- Leads 1.5 l/min of nitrogen from below into the ring round a bake chamber, beside a plate at up to 200 °C.
- Measure from the inlet's axis and the underside of a 1.5 mm steel flange that lies under the ring.
- Ring: its face is 1.5 mm up. It has a 4 mm hole, 6 mm deep, that goes on as a 3.5 mm bore.
- Seal: an O-ring, 4 mm bore and 2 mm cord, lies in an 8.8 mm opening in the flange and must be squeezed against the ring.
- Holder: a separate stainless tab, 3 mm thick with a 7.1 mm hole, is screwed against the flange's underside.
- Supply: a twin-ferrule elbow for 6 mm tube. Its mouth is 8 mm down and its tube stop 21 mm down.
- Make 1,600 a year.

Ring, seal, tab and elbow all share one axis, so the inlet is a plain turned part in stainless 304, which can be brazed into its tab.

At the top a 3.92 mm spigot, 6 mm long, passes through the O-ring and 4.5 mm into the ring's hole. It keeps the O-ring centred while the inlet is fitted, and stops 1.5 mm short of the hole's end.

The 7 mm body below it is level with the flange's underside, so the 2 mm cord is squeezed to 1.5 mm, or 25%. The cord's middle circle is 6 mm across and lies on the body, inside the joint with the tab.

From the tab down, the part is a 6 mm tube end that goes straight into the elbow, with no extra fitting. Its 3.5 mm bore leaves 1.25 mm of wall under the ferrules. Through the spigot the bore narrows to 2.4 mm, which leaves 0.76 mm of wall. There the gas moves at 25,000/4.52 = 5,500 mm/s.

The model, in build123d:

```python
"""Purge inlet, drawn upside down: z = 0 is the flange's underside, and +z points down, toward the elbow."""

import math
from build123d import *

NZ = (0, 0, -1)
CUT = Mode.SUBTRACT
TOP = 67
SHEET = 1.5
TUBE_D = 6
RING_Z = (TOP, 112.5)
PAN_FLANGE = RING_Z[1] + SHEET
TAB = 3
JET_D = 7
SPIGOT_D = 4
SPIGOT_LENGTH = 6
INLET_ELBOW_Z = 145
INLET_SOCKET = 10
INLET_STUB = INLET_ELBOW_Z - INLET_SOCKET - PAN_FLANGE


def bent(points, radii, closed=False):
    """A wire through points, each corner rounded by its radius."""
    points, corners = [Vector(p) for p in points], []
    for k, (corner, radius) in enumerate(zip(points, radii)):
        if not radius:
            corners.append([corner])
            continue
        before, after = ((points[(k + i) % len(points)] - corner).normalized() for i in (-1, 1))
        half = math.radians(before.get_angle(after)) / 2
        reach, rise = radius / math.tan(half), radius / math.sin(half) - radius
        corners.append([corner + before * reach, corner + (before + after).normalized() * rise, corner + after * reach])
    edges = []
    for this, following in zip(corners, corners[1:] + (corners[:1] if closed else [])):
        if len(this) == 3:
            edges.append(Edge.make_three_point_arc(*this))
        if (following[0] - this[-1]).length > 1e-6:
            edges.append(Edge.make_line(this[-1], following[0]))
    return Wire(edges)


def outline(corners, mode=Mode.ADD):
    """A polygon in the open sketch; a third number rounds that corner."""
    add(Face(bent([c[:2] for c in corners], [c[2] if len(c) > 2 else 0 for c in corners], closed=True)), mode=mode)


def bosses(d, starts, way, height, mode=Mode.ADD):
    with Locations(*[Plane(start, z_dir=way) for start in starts]):
        Cylinder(d / 2, height, align=(Align.CENTER, Align.CENTER, Align.MIN), mode=mode)


def holes(d, starts, way, depth):
    bosses(d, starts, way, depth, CUT)


def turned(profile, mode=Mode.ADD):
    """Revolves a profile of (radius, z) about z."""
    with BuildSketch(Plane.XZ) as section:
        outline(profile)
    revolve(section.sketch, Axis.Z, mode=mode)


spigot, r = SPIGOT_D / 2 - 0.04, JET_D / 2
with BuildPart() as inlet:
    turned([(0, -SPIGOT_LENGTH), (spigot - 0.3, -SPIGOT_LENGTH), (spigot, 0.6 - SPIGOT_LENGTH), (spigot, 0), (r, 0), (r, TAB),
            (TUBE_D / 2, TAB), (TUBE_D / 2, INLET_STUB - 0.3), (TUBE_D / 2 - 0.3, INLET_STUB), (0, INLET_STUB)])
    holes(2.4, [(0, 0, INLET_STUB)], NZ, INLET_STUB + SPIGOT_LENGTH)
    holes(3.5, [(0, 0, INLET_STUB)], NZ, INLET_STUB - TAB)

result = inlet.part
```
